The last gear of a strong servo, with the shaft that its arm sits on. Heights are from the lower bearing's underside.

- Bearings 6 x 13 x 3.5, from 0 and from 15.15.
- Driving pinion: 11 teeth, module 0.5, 25°, profile shift +0.6, axis 11.5 away, teeth from 6.1 to 12.0. Above it, on its axis, turns a 16 mm wheel, from 12.0 to 15.0.
- The case leaves a radius of 9.1 round the gear. Its two stops, from 12.15 up at radii 6.8 to 7.8, must end the travel 110° each side of middle, which points straight away from the pinion.
- O-ring on a 6 mm shaft at 19.2.
- From 20.3 to 24.6: standard 25-tooth spline of 5.92, M3 thread in the end.
- A sensor's D-shaft, 3 mm with a 0.5 flat and split so that it springs, enters 2.8 from below and must follow without play. At middle its flat, too, faces straight away from the pinion.
- 6.67 N m peak, with 278 N sideways at the arm; 3,000 a year.

Gear, shaft, spline and stop are one piece, so no press fit has to carry 6.67 N m. The steel is 16MnCr5, carburised and ground on the journals.

The mesh asks for 2 x 11.5 / 0.5 - 11 = 35 teeth. The tip circle is 17.9 mm, and the face of 5.7 uses nearly all of the pinion's length.

Above the teeth, the 16 mm wheel comes within 3.5 mm of this axis. The collar is therefore 6.7 mm across, and the stop is a single rib on the far side, 2.4 wide, reaching to radius 7.8.

The shaft's weakest section is the 5.2 mm neck under the spline, bored for M3: 16 x 6,670 x 5.2 / (π x (5.2⁴ - 3⁴)) = 272 MPa of shear. The hardened steel carries it.

The teeth are nearer their limit. They take 6,670 / 8.75 = 762 N, which presses the flanks with 190 x 2.28 x 0.97 x √(762 / (5.7 x 5.5) x 46 / 35) = about 2,400 MPa. Case-hardened steel stands 1.6 x 1,500 = 2,400 MPa at rest, so 6.67 N m is a peak for seconds, with nothing in hand.

The D-socket is 3.2 deep with a funnel at its mouth, so the sensor's split shaft finds its way in, one way only, and springs against the flat.

CAD program (CadQuery, mm):

```python
"""Output gear."""

from math import acos, cos, pi, radians, sin, sqrt, tan
import cadquery as cq

SEAM_Z = 23.2
LEAD_IN = 0.3
EDGE_BREAK = 0.15
DISC_Z = 40
M3_D, M3_CORE_D = 3, 2.5
DRILL_PAST = 1.2  # tap drills go this much deeper than the thread
MODULE, TEETH, SHIFT, TIP_D, BACKLASH = 0.5, 35, -0.6, 17.9, 0.012
PRESSURE_ANGLE = 25
ROOT_D = MODULE * (TEETH - 2.5 + 2 * SHIFT)
RACE_BORE, RACE_WIDTH = 6, 3.5
RACE_FIT = 0.01
JOURNAL_D = RACE_BORE - RACE_FIT
BUSH_PROUD = 0.15
END_PLAY = 0.05
WHEEL_GAP = 0.2
GEAR_1_Z = SEAM_Z + WHEEL_GAP
PINION_1_L = 2.35
GEAR_3_Z, OUTPUT_W, WHEEL_3_W = GEAR_1_Z + PINION_1_L + END_PLAY, 5.7, 3
WHEEL_3_Z = GEAR_3_Z + OUTPUT_W + WHEEL_GAP
GEAR_3_TOP = WHEEL_3_Z + WHEEL_3_W
ROOF_Z = GEAR_3_TOP + BUSH_PROUD
OUTPUT_ROOM_R = 9.1
OUTPUT_Z, HUB_D, COLLAR_D, COLLAR_R = SEAM_Z - RACE_WIDTH, 7.4, 6.7, 0.5
SPLINE_TEETH, SPLINE_D, SPLINE_TOP_Z, SPLINE_CHAMFER = 25, 5.92, 44.3, 0.6
SPLINE_ROOT_D, SPLINE_TIP_D, SPLINE_ROOT_W, SPLINE_TIP_W = 5.2, 5.96, 0.56, 0.1
NECK_D, NECK_L, HORN_THREAD_L, THREAD_MOUTH = SPLINE_ROOT_D, 0.5, 8, 0.4
OUTPUT_L, SPLINE_L, WHEEL_H = SPLINE_TOP_Z - OUTPUT_Z, SPLINE_TOP_Z - DISC_Z, GEAR_3_Z - OUTPUT_Z
JOURNAL_H = ROOF_Z - OUTPUT_Z - 2 * END_PLAY  # the collar stays clear of the upper bearing when the case is screwed shut
JOURNAL_TOP = OUTPUT_L - SPLINE_L - NECK_L
KEY_H, KEY_MOUTH, KEY_CORNER_D = 3.2, 0.4, 1.5  # D-shaped socket for the potentiometer's shaft
RIB_W = 2.4
RIB_R = 7.8
RIB_H = 3.1
RIB_ROOT_R = 2.1
POT_SHAFT_D = 3
POT_FLAT = 0.5


def turned(points):
    """A turned piece, from the (diameter, height) pairs of its half section."""
    return cq.Workplane("XZ").polyline([(d / 2, z) for d, z in points]).close().revolve(360, (0, 0, 0), (0, 1, 0))


def gaps():
    """The spaces between involute teeth; one tooth points along x."""
    alpha = radians(PRESSURE_ANGLE)
    base, root, top = MODULE * TEETH / 2 * cos(alpha), ROOT_D / 2, TIP_D / 2 + 0.05 * MODULE
    thick = pi / 2 + 2 * SHIFT * tan(alpha) - BACKLASH / MODULE

    def flank(r, side):
        roll = acos(min(base / r, 1))
        half = thick / TEETH + tan(alpha) - alpha - tan(roll) + roll
        return r * cos(pi / TEETH - half), side * r * sin(pi / TEETH - half)

    foot = root + 0.25 * MODULE  # the root is rounded up to here
    radii = [foot + (top - foot) * k / 5 for k in range(6)]
    gap = (
        cq.Workplane("XY", origin=(0, 0, WHEEL_H))
        .spline([flank(r, -1) for r in radii])
        .threePointArc((top, 0), flank(top, 1))
        .spline([flank(r, 1) for r in reversed(radii)])
        .threePointArc((root, 0), flank(foot, -1))
        .close()
        .extrude(OUTPUT_W)
        .val()
    )
    turns = [cq.Location((0, 0, 0), (0, 0, 1), (k + 0.5) * 360 / TEETH) for k in range(TEETH)]
    return cq.Workplane(obj=cq.Compound.makeCompound([gap.moved(turn) for turn in turns]))


def serration_points():
    """The corners of a straight-sided spline; one tooth points along x."""
    corners = [(SPLINE_ROOT_D, -SPLINE_ROOT_W), (SPLINE_TIP_D, -SPLINE_TIP_W), (SPLINE_TIP_D, SPLINE_TIP_W), (SPLINE_ROOT_D, SPLINE_ROOT_W)]
    turns = [(d / 2, 2 * pi * k / SPLINE_TEETH + w / d) for k in range(SPLINE_TEETH) for d, w in corners]
    return [(r * cos(a), r * sin(a)) for r, a in turns]


WHEEL_TOP = WHEEL_H + OUTPUT_W
OUTPUT_HUB = [(JOURNAL_D - 2 * LEAD_IN, 0), (JOURNAL_D, LEAD_IN), (JOURNAL_D, RACE_WIDTH), (HUB_D, RACE_WIDTH), (HUB_D, WHEEL_H),
              (TIP_D - 2 * EDGE_BREAK, WHEEL_H), (TIP_D, WHEEL_H + EDGE_BREAK)]
OUTPUT_SHAFT = [(TIP_D, WHEEL_TOP - EDGE_BREAK), (TIP_D - 2 * EDGE_BREAK, WHEEL_TOP), (2 * RIB_R, WHEEL_TOP),
                (2 * RIB_R, WHEEL_TOP + RIB_H), (COLLAR_D, WHEEL_TOP + RIB_H), (COLLAR_D, JOURNAL_H), (JOURNAL_D, JOURNAL_H),
                (JOURNAL_D, JOURNAL_TOP - EDGE_BREAK), (JOURNAL_D - 2 * EDGE_BREAK, JOURNAL_TOP), (NECK_D, JOURNAL_TOP), (NECK_D, OUTPUT_L - SPLINE_L),
                (SPLINE_D, OUTPUT_L - SPLINE_L), (SPLINE_D, OUTPUT_L - SPLINE_CHAMFER), (SPLINE_D - 2 * SPLINE_CHAMFER, OUTPUT_L)]


def collar_and_rib():
    """The collar with the stop rib, which points along x at mid-travel."""
    floor = cq.Workplane("XY", origin=(0, 0, WHEEL_TOP))
    rib = floor.center(OUTPUT_ROOM_R / 2, 0).rect(OUTPUT_ROOM_R, RIB_W).extrude(RIB_H)
    return (
        cq.Workplane("XY", origin=(0, 0, WHEEL_TOP))
        .circle(COLLAR_D / 2)
        .extrude(RIB_H)
        .union(rib)
        .edges("|Z")
        .filter(lambda e: 0 < e.Center().x < COLLAR_D / 2 - 1e-4)
        .fillet(RIB_ROOT_R)
    )


def round_the_rib():
    """What is milled off the wheel's step; it leaves a blend at the foot of rib and collar."""
    milled = (
        cq.Workplane("XY", origin=(0, 0, WHEEL_TOP))
        .circle(3 * OUTPUT_ROOM_R / 2)
        .extrude(RIB_H)
        .cut(collar_and_rib())
    )
    feet = milled.faces("<Z").val().innerWires()
    return milled.newObject(feet).edges().fillet(COLLAR_R)


def key_socket():
    """The D-shaped socket; the cutter runs out past both ends of the flat."""
    r = POT_SHAFT_D / 2
    flat_x = r - POT_FLAT
    flat_l = 2 * sqrt(r**2 - flat_x**2)
    corners = (
        cq.Workplane("XY")
        .center(flat_x - KEY_CORNER_D / 2, 0)
        .slot2D(flat_l + KEY_CORNER_D, KEY_CORNER_D, 90)
        .extrude(KEY_H)
    )
    return (
        cq.Workplane("XY")
        .moveTo(flat_x, -flat_l / 2)
        .threePointArc((-r, 0), (flat_x, flat_l / 2))
        .close()
        .extrude(KEY_H)
        .union(corners)
    )


body = (
    turned([(0, 0), *OUTPUT_HUB, *OUTPUT_SHAFT, (0, OUTPUT_L)])
    .edges("%CIRCLE")
    .filter(lambda e: abs(e.radius() - HUB_D / 2) + abs(e.Center().z - WHEEL_H) < 1e-4)
    .fillet(COLLAR_R)
)
body = body.cut(gaps())

serration = (
    cq.Workplane("XY", origin=(0, 0, OUTPUT_L))
    .circle(COLLAR_D / 2)
    .polyline(serration_points())
    .close()
    .extrude(-SPLINE_L)
)
body = body.cut(serration)

thread_end = OUTPUT_L - HORN_THREAD_L
horn_thread = turned([(0, OUTPUT_L), (M3_D + 2 * THREAD_MOUTH, OUTPUT_L), (M3_D, OUTPUT_L - THREAD_MOUTH), (M3_D, thread_end),
                      (M3_CORE_D, thread_end), (M3_CORE_D, thread_end - DRILL_PAST), (0, thread_end - DRILL_PAST)])
body = body.cut(horn_thread)

# Stop rib, and the potentiometer's socket with its funnel
body = body.cut(round_the_rib())
body = body.cut(key_socket())
funnel_d, funnel_h = POT_SHAFT_D - 2 * POT_FLAT, POT_FLAT + KEY_MOUTH
body = body.cut(turned([(0, 0), (funnel_d + 2 * funnel_h, 0), (funnel_d, funnel_h), (0, funnel_h)]))

result = body
```
